On a floor scrubber's curved squeegee, this wall backs the rear rubber blade and closes the suction space behind. With the datum on the floor at the centre of the blade's arc, the 4 mm blade lies against the wall's outer face at radius 635 over 53 degrees either side, reaches down to the floor and bends by 3 mm at work; a cover plate has its underside at 86, and its 35 mm suction hole is centred 608 from the datum. A 2 mm strap and M4 screws press the blade on and are undone whenever it wears; the squeegee is dragged through detergent and grit, 600 a year.

The wall must hold a true arc, take threads that are used often, and not rust. I use 4 mm stainless 304, laser cut flat with its holes, rolled, and TIG welded under the cover plate.

The thickness is set from both sides. Four millimetres gives an M4 thread nearly six turns, so no loose nuts lie in the suction space. Stainless screws can gall in a stainless thread, so they get anti-seize paste at every blade change. The inner face then lies at radius 631, while the suction hole ends at 625.5, so the wall doesn't cover it.

The wall runs from 35 to 86 above the floor. Below it the rubber is free to bend. Five tapped holes at 66 high, 25 degrees apart, stand 277 mm from each other along the arc; the strap spreads the pressure between them. Rolling keeps their pitch only at mid-thickness, radius 633, so in the flat they are cut 276.2 mm apart; at 277 the outermost would end over 1.5 mm off and miss the strap's holes.

CAD program (OpenSCAD, mm):

```openscad
// Rear wall. The origin is on the floor, 232 mm ahead of the arc's centre; +y points to the rear.

$fn = 96;

REAR_ARC = [232, 635];
REAR_SPAN = 53;
REAR_SCREWS = [-50, -25, 0, 25, 50];
SQ_TOP = 90;
SQ_T = 4;
SQ_LOW = 35;
SQ_SCREW_Z = 66;

outer = REAR_ARC[1];
inner = outer - SQ_T;
span = REAR_SPAN;
z = [SQ_LOW, SQ_TOP - SQ_T];
d = 4;

module band() {
    rotate(90 - span)
        rotate_extrude(angle = 2 * span, $fn = 720)
            translate([inner, z[0]])
                square([SQ_T, z[1] - z[0]]);
}

module screw() {
    translate([0, outer + 1, SQ_SCREW_Z])
        rotate([90, 0, 0])
            cylinder(d = d, h = SQ_T + 2);
}

translate([0, REAR_ARC[0], 0])
    difference() {
        band();
        for (a = REAR_SCREWS)
            rotate(a) screw();
    }
```
